- Fixes a drone's landing leg under a flat plate.
- Datum: where the leg's axis meets the plate's underside. The leg leans 14° from upright, its foot outboard.
- Leg: tube, 19.05 mm outside, ending 12 mm below the datum along its axis. It has a 4.2 mm cross hole, fore and aft, 27 mm below the datum.
- Plate: M4 screws come down through it, 18 mm inboard and 9 mm outboard of the datum, and reach 6.2 mm below it.
- A cover, 7.4 to 9.6 mm below the plate, has an opening 27 mm wide, from 26 mm inboard to 16 mm outboard.
- Load: 191 N up at the foot, 117 mm outboard, in a hard landing.
- Spray and mud; 40,000 a year.

The landing moment is 191 x 0.117 = 22 N m, or about 830 N at screws 27 mm apart. Both screws therefore thread straight into the casting. The inner one enters a pad 6.5 mm thick beside the leg. The outer one lies over the leg itself, so it enters a block cast in the space above the tube's end.

The top is cut 14° off square to the leg's axis, so the socket lies flat on the plate. Below it is a rounded square, 26 mm across, that passes the cover's opening.

The leg sits 28 mm deep in a 19.5 mm bore, which leaves a gap for glue. A cross bolt backs up the bond. The wall is still about 2.5 mm at the mouth, where the draft has thinned it, and a chamfer leads the leg in.

A380 is die-cast along the leg's axis and parted at the slanted face. Only the bore, the bolt hole and the threads are machined.

The part in CadQuery (millimetres):

```python
"""Leg socket. The origin is the datum; z points up the leg's axis, 14 degrees off upright, and y outboard."""

import math
import cadquery as cq

DRAFT = math.tan(math.radians(1))
ARM_Z = 503  # the drone's arms above the floor
PLATE = 1.9
PLATE_GAP = 35
PLATE_UNDER = -PLATE_GAP / 2 - PLATE
SPLAY = 14
PAD_D = 30
LEG_TOP = (ARM_Z + PLATE_UNDER - PAD_D / 2) / math.cos(math.radians(SPLAY))  # where the leg's axis meets the plate, measured up the leg
LEG_END = LEG_TOP - 12
HEAD_BOLT = 27
SOCKET_LENGTH, SOCKET_SCREWS = 40, [(0, -18), (0, 9)]  # M4 screws through the plate, inboard and outboard of the datum


def prism(x0, x1, y0, y1, radius, top, bottom, draft):
    """A round-cornered block that narrows from its top to its bottom."""

    def section(z, inset):
        return (
            cq.Sketch()
            .rect(x1 - x0 - 2 * inset, y1 - y0 - 2 * inset)
            .vertices()
            .fillet(radius - inset)
            .moved(cq.Location(cq.Vector((x0 + x1) / 2, (y0 + y1) / 2, z)))
        )

    inset = (top - bottom) * math.tan(math.radians(draft))
    return cq.Workplane("XY").placeSketch(section(top, 0), section(bottom, inset)).loft(ruled=True)


def boss(profile):
    """Revolves a profile of (radius, height) that is closed to the z axis."""
    points = [(0, profile[0][1]), *profile, (0, profile[-1][1])]
    return cq.Workplane("XZ").polyline(points).close().revolve(360, (0, 0, 0), (0, 1, 0))


BOLT_HOLE = 4.2
SOCKET_FACE = cq.Plane(
    origin=(0, 0, 0),
    xDir=(1, 0, 0),
    normal=(0, math.sin(math.radians(SPLAY)), math.cos(math.radians(SPLAY))),
)
SOCKET_PAD, SOCKET_CORE, SOCKET_BORE, SOCKET_LEAD_IN = 6.5, 16.6, 19.5, 0.75  # the leg is bonded and bolted in it
SOCKET_TAPS = list(zip(SOCKET_SCREWS, (SOCKET_PAD, 10)))
cast = False

seat = LEG_END - LEG_TOP
core_end = SOCKET_CORE / 2 + (SOCKET_LENGTH + 4) * 1.2 * DRAFT

socket = (
    prism(-8, 8, -25, 0, 5, 8, -8, draft=2)
    .cut(cq.Workplane(SOCKET_FACE).workplane(offset=-SOCKET_PAD).rect(100, 100).extrude(-50))
    .union(prism(-13, 13, -13, 13, 8, 4, -SOCKET_LENGTH, draft=1))
    .cut(boss([(SOCKET_CORE / 2, 4), (core_end, -SOCKET_LENGTH)]))
    .union(prism(-4.5, 4.5, 2, 11, 3, 4, seat, draft=3))  # takes the outer bolt
    .cut(cq.Workplane(SOCKET_FACE).rect(100, 100).extrude(50))
)

if not cast:
    socket = socket.cut(
        boss([
            (SOCKET_BORE / 2, seat),
            (SOCKET_BORE / 2, SOCKET_LEAD_IN - SOCKET_LENGTH),
            (SOCKET_BORE / 2 + SOCKET_LEAD_IN, -SOCKET_LENGTH),
        ])
    )
    socket = socket.cut(
        cq.Workplane("YZ", origin=(0, 0, -HEAD_BOLT)).circle(BOLT_HOLE / 2).extrude(15, both=True)
    )
    for at, depth in SOCKET_TAPS:
        socket = socket.cut(cq.Workplane(SOCKET_FACE).pushPoints([at]).circle(3.3 / 2).extrude(-depth - 3))
        socket = socket.cut(cq.Workplane(SOCKET_FACE).pushPoints([at]).circle(4 / 2).extrude(-depth - 1.5))

result = socket
```
